Design the fixed plate against which a servo motor's holding brake clamps its friction disc. The disc's lining, 58 to 82 mm across, presses on it with 574 N and 8 N m of torque, and a 55 mm collar on the disc rises 2.5 mm past the lining's face. Three M4 screws with heads 2.2 mm high hold the plate on 7 mm spacers, on a 90 mm circle. On one side, midway between two screws, a power connector stands 47.7 mm from the shaft axis. All round, bare soldered pins of the 200 V winding start 7.3 mm beyond the lining's face, 42 mm from the axis and no nearer than 7.7 mm to a screw's axis. The brake opens by only 0.15 mm, so the face must be true. We need 20,000 a year.

A true face on a simple outline means blanking from S235 and grinding flat. The plate is 3.8 mm thick, which leaves 3.5 mm of air to the live pins. With the screw heads it takes 6.0 mm, 1.3 mm short of the pins along the shaft, but the heads, 7.6 mm wide, also stand 3.9 mm to the side of them and so 4.1 mm off. Both gaps exceed the 3 mm usual at 200 V; a thicker plate would soon use that up.

The bore is 56 mm. It backs the whole lining and gives the disc's collar 0.5 mm all round, which keeps the disc nearly central when its hub is out.

Outside it measures 99 mm, to reach past the screws, with a flat 46 mm from the axis that clears the power connector by 1.7 mm.

Closed screw holes would leave only 2.25 mm of steel to the rim, less than the plate's thickness and likely to bulge or tear in blanking. The screws therefore sit in notches 4.5 mm wide, open to the edge. The spacers and screw heads still bear on both sides of each notch. The torque puts 8/0.045/3 = 59 N on each screw, which the clamping carries easily.

The part in CadQuery (millimetres):

```python
"""Brake end plate."""

from math import cos, radians, sin
import cadquery as cq

CLEARANCE = {2.5: 2.9, 3: 3.4, 4: 4.5, 5: 5.5}
BRAKE_D = 99
BRAKE_FLAT_X = -46
POST_CIRCLE = 90
END_PLATE_T = 3.8
END_PLATE_BORE = 56


def polar(r, angle):
    return r * cos(radians(angle)), r * sin(radians(angle))


def circle_of(d, count, start=0):
    return [polar(d / 2, start + 360 / count * k) for k in range(count)]


POSTS = circle_of(POST_CIRCLE, 3)
bore = END_PLATE_BORE
thickness = END_PLATE_T
notch = CLEARANCE[4]

flat = (
    cq.Workplane("XY")
    .box(10, BRAKE_D, thickness, centered=(False, True, False))
    .translate((BRAKE_FLAT_X - 10, 0, 0))
)

plate = (
    cq.Workplane("XY")
    .circle(BRAKE_D / 2)
    .circle(bore / 2)
    .extrude(thickness)
    .cut(flat)
    .faces(">Z")
    .workplane(origin=(0, 0, 0))
    .polarArray(POST_CIRCLE / 2 + 5, 0, 360, len(POSTS))
    .slot2D(10 + notch, notch)
    .cutThruAll()
)

result = plate
```
